A delivery robot's upper half stands clear of its base, so that a laser scanner can look out between them. Four of these parts carry it, at the corners of a rectangle 200 mm wide and 215 long.

With the base deck's top as zero:
- the tower floor's underside lies at 43 mm;
- the deck is 5 mm thick, the tower floor 4 mm, and both have 11.3 mm holes on each spacer's axis;
- an M8 screw with washer comes from below the deck and another from above the floor, each reaching 14.4 mm past the plate's outer face.

The upper half is lifted off for service and must find its place again without a jig. The lower joint stays together then. The worst case is a 100 N sideways push 659 mm above the tower floor, on top of about 100 N of weight per part. Indoor air. 12,000 a year.

The push makes 66 N m. Over 200 mm of width and two parts a side, that is 165 N of pull on each, which a 20 mm steel bar hardly notices. What counts is a square, wide face and repeatable location.

So I turn it from free-cutting steel, 43 mm between shoulders. The 20 mm diameter leaves a ring of solid contact round each 11.3 mm hole. An 11 mm spigot at each end enters the hole with 0.3 mm of play and locates the tower as it is lowered. The spigots are 2.5 high, less than either plate's thickness, so the washers clamp the plate and not the spigot.

Each end is tapped M8, 15 deep, which takes the 12 to 13 mm of screw that arrives. Separate threads let the upper screw come out while the lower one holds the spacer to the deck. Chamfers of 0.5 lead the spigots in, and zinc plating keeps off rust.

CAD program (CadQuery, mm):

```python
"""Tower spacer. Its spigots locate the tower on the deck."""

import cadquery as cq

DECK_Z, DECK_T = 193, 5
DECK_TOP = DECK_Z + DECK_T
LEAD_IN = 0.5
END_THREAD, END_DRILL = 15, 19
SPACER_D = 20
SPIGOT_D = 11
SPIGOT_H = 2.5
TOWER_Z = 241

TAP_DRILL = {3: 2.5, 4: 3.3, 5: 4.2, 6: 5, 8: 6.8}


def rod(d, z0, z1):
    """A round along z, d across, with a lead-in at both ends."""
    return (
        cq.Workplane("XY", origin=(0, 0, z0))
        .circle(d / 2)
        .extrude(z1 - z0)
        .faces("<Z or >Z")
        .edges()
        .chamfer(LEAD_IN)
    )


def tapped_ends(body, d):
    for end in ("<Z", ">Z"):
        body = (
            body.faces(end)
            .workplane(origin=(0, 0, 0))
            .cboreHole(TAP_DRILL[d], d, END_THREAD, END_DRILL)
        )
    return body


length = TOWER_Z - DECK_TOP
spacer = rod(SPACER_D, 0, length).union(rod(SPIGOT_D, -SPIGOT_H, length + SPIGOT_H))

result = tapped_ends(spacer, 8)
```
